The bow frame of a rubbish-gathering boat has a low sill across its mouth. We need the short piece that carries the sill on, from each end to the post beside it.

Seen from above, with x aft and w out from the centre line:
- The sill is a 20 x 20 x 2 box section in 6061, along x 172. It ends at w 230 with an open end, cut 5.2° off square to share the angle with this piece. A hole at its middle vents and drains it. On each side a runner, braced to the rest of the frame, is welded to its aft face at w 105.
- The post is a 30 mm square 6061 tube; its flat inner face is at w 405, its middle at x 140.
- The post stands upright, with its lower end level with the sill's underside. All three stay joined for good.

Expect a 500 N knock from driftwood anywhere along it. It is under water all day, fresh or salt. Quantity: 120 a year, two per boat, one design for both sides.

Between the two ends lie 32 mm forward and 175 mm outward, so the piece is 178 mm long on its centre line and runs 10.4° off the sill.

Carrying on the sill's own 20 x 20 x 2 section in 6061-T6 gives matching walls at the joint. It is strong enough. The joint with the sill is no support, so the span runs on to the runner, 300 mm from the post: 500 N midway with free ends makes 37.5 N m, and on a section modulus of 787 mm³ that is 48 MPa, under half the yield of about 105 MPa that welding leaves in this metal.

It is simply sawn, then welded and painted with the frame. The inner end is cut at 5.2°, half the turn, so both tubes meet on one plane. The outer end is cut at 10.4° and lies flat on the post.

No vent hole is drilled: the bore opens into the sill's, which has one. The section is symmetric top to bottom, so turning the piece over makes the other side's.

CAD program (OpenSCAD, mm):

```openscad
/*
Sill wing.

WING_ENDS is in the boat's x and w. The tube is built along its own x, from the middle of its joint with the sill; y points forward, square to the tube, and z = 0 is its mid-height.
*/

$fn = 96;

POST = 30;
STAY = 20;
TUBE_WALL = 2;
POST_AT = [140, 420];
SILL_X = 172;
SILL_W = 230;

function heading(a, b) = atan2(b[1] - a[1], b[0] - a[0]);

WING_ENDS = [[SILL_X, SILL_W], [POST_AT[0], POST_AT[1] - POST / 2]];
WING_ANGLE = heading(WING_ENDS[0], WING_ENDS[1]) - 90;
w = STAY;
h = STAY;
wall = TUBE_WALL;
length = norm(WING_ENDS[1] - WING_ENDS[0]);
start = WING_ANGLE / 2;
end = WING_ANGLE;

module tube() {
    difference() {
        // plan of the tube, with its mitred ends
        linear_extrude(height = h, center = true)
            polygon([
                [-w / 2 * tan(start), -w / 2],
                [length - w / 2 * tan(end), -w / 2],
                [length + w / 2 * tan(end), w / 2],
                [w / 2 * tan(start), w / 2]
            ]);

        // bore
        translate([-w, -w / 2 + wall, -h / 2 + wall])
            cube([length + 2 * w, w - 2 * wall, h - 2 * wall]);
    }
}

tube();
```
